Inside a dollhouse sideboard a shelf carries miniature plates weighing up to 2 N in all. It spans two sides whose inner faces are 62 mm apart, in grooves 1.5 mm deep and 3.1 mm high that are open at the front and the rear. From the sides' front edges, taken as datum, the cupboard's back begins 23 mm behind. The shelf is slid in from the rear before the back is fitted. The doors shut against its front edge, which is seen whenever they are open. Rooms vary from 35 to 60 % relative humidity, and the yearly need is 3,000.

At this span the load hardly matters: 2 N in the middle gives 2 x 62 / 4 = 31 N mm, and a 23 x 3 mm section sees 31 / 34.5 = 0.9 MPa. The grooves fix the thickness at 3 mm.

I saw it to length from planed cherry strip, with the grain running from side to side, so that movement with humidity goes into the depth and not against the sides. The length is 64.6 mm where the grooves would take 65. That 0.4 mm absorbs the scatter of the saw, and each end still bears on 1.3 mm of ledge. The two front edges are eased by 0.4 mm, since the doors touch there and the edge is on view. The rear edges stay square against the back.

The part in OpenSCAD (millimetres):

```openscad
/*
Shelf, centred on the origin, z up; its front, flush with the sides' front edges, is at y = -11.5.

CASE_REAR and HINGE_Y are measured from the middle of the sideboard instead.
*/

$fn = 96;

EASE = 0.4;  // chamfer on the boards' upper edges, the shelf's front and the doors' ends
SAW_PLAY = 0.4;  // room for the scatter of sawn lengths
CASE_W = 70;
SIDE_T = 4;
PANEL_T = 3;  // the shelf; the apron and the plywood back are as thick
CASE_REAR = 18;  // outer face of the back
HOUSING = 1.5;  // depth of the housings and rebates, and height of the apron's tongue
DOOR_T = 4;
HINGE_GAP = 0.5;  // to the front edge of the side
HINGE_Y = -10.5;
CASE_FRONT = HINGE_Y + DOOR_T / 2 + HINGE_GAP;
SIDE_W = CASE_REAR - CASE_FRONT;
INSIDE_W = CASE_W - 2 * SIDE_T;
PANEL_W = INSIDE_W + 2 * HOUSING - SAW_PLAY;
SHELF_D = SIDE_W - PANEL_T;

module shelf() {
    rotate([90, 0, 90])
        linear_extrude(height = PANEL_W, center = true)
            polygon([
                [-SHELF_D / 2, -PANEL_T / 2 + EASE],
                [-SHELF_D / 2 + EASE, -PANEL_T / 2],
                [SHELF_D / 2, -PANEL_T / 2],
                [SHELF_D / 2, PANEL_T / 2],
                [-SHELF_D / 2 + EASE, PANEL_T / 2],
                [-SHELF_D / 2, PANEL_T / 2 - EASE]
            ]);
}

shelf();
```
